A 43 inch display of 9.5 kg hangs in front of a riding simulator, tipped 25 degrees so that it looks down at the rider. Its back has four M8 threads in a 400 x 200 mm pattern, with sockets and plugs in the area between them. Two steel brackets, each 6 mm thick with a straight 230 mm edge, stand 600 mm apart and centred on that pattern. Design what joins display to brackets. It is indoor equipment, and 40 are made a year.

One flat plate can span both brackets and carry all four screws, which saves adjusting two separate rails to each other. It is 650 x 260 x 4 mm in S235, laser-cut, reaching 25 mm beyond the middle of each bracket so there is room for a weld on both sides.

A 300 x 140 mm window keeps the sockets reachable. That leaves two strips 60 mm wide above and below it. Tipped by 25 degrees, the display pulls square to the plate with only 93 x sin 25 = 39 N, or 10 N a screw. In the strips that makes 10 x 100 / 160 = 6 MPa, and the display's overhang adds about 4.

The screw holes are 9 mm, which lets the display be set straight. Corners are rounded to 15 mm and all edges are broken, since people reach behind here to plug in leads. The plate is welded to the brackets and powder-coated with them.

The model, in CadQuery:

```python
"""Screen plate."""

import cadquery as cq

CLEAR = {3: 3.4, 4: 4.5, 5: 5.5, 6: 6.6, 8: 9, 10: 11}
VESA, VESA_PLATE = (200, 400), (260, 650, 4)  # VESA MIS-F 400 x 200


# the screen's sockets lie behind it
window = (
    cq.Workplane("XY")
    .rect(VESA[1] - 100, VESA[0] - 60)
    .extrude(VESA_PLATE[2])
    .edges("|Z")
    .fillet(20)
)

plate = (
    cq.Workplane("XY")
    .rect(VESA_PLATE[1], VESA_PLATE[0])
    .extrude(VESA_PLATE[2])
    .edges("|Z")
    .fillet(15)
    .faces(">Z")
    .workplane(origin=(0, 0, 0))
    .rect(VESA[1], VESA[0], forConstruction=True)
    .vertices()
    .hole(CLEAR[8])
    .cut(window)
)

result = plate
```
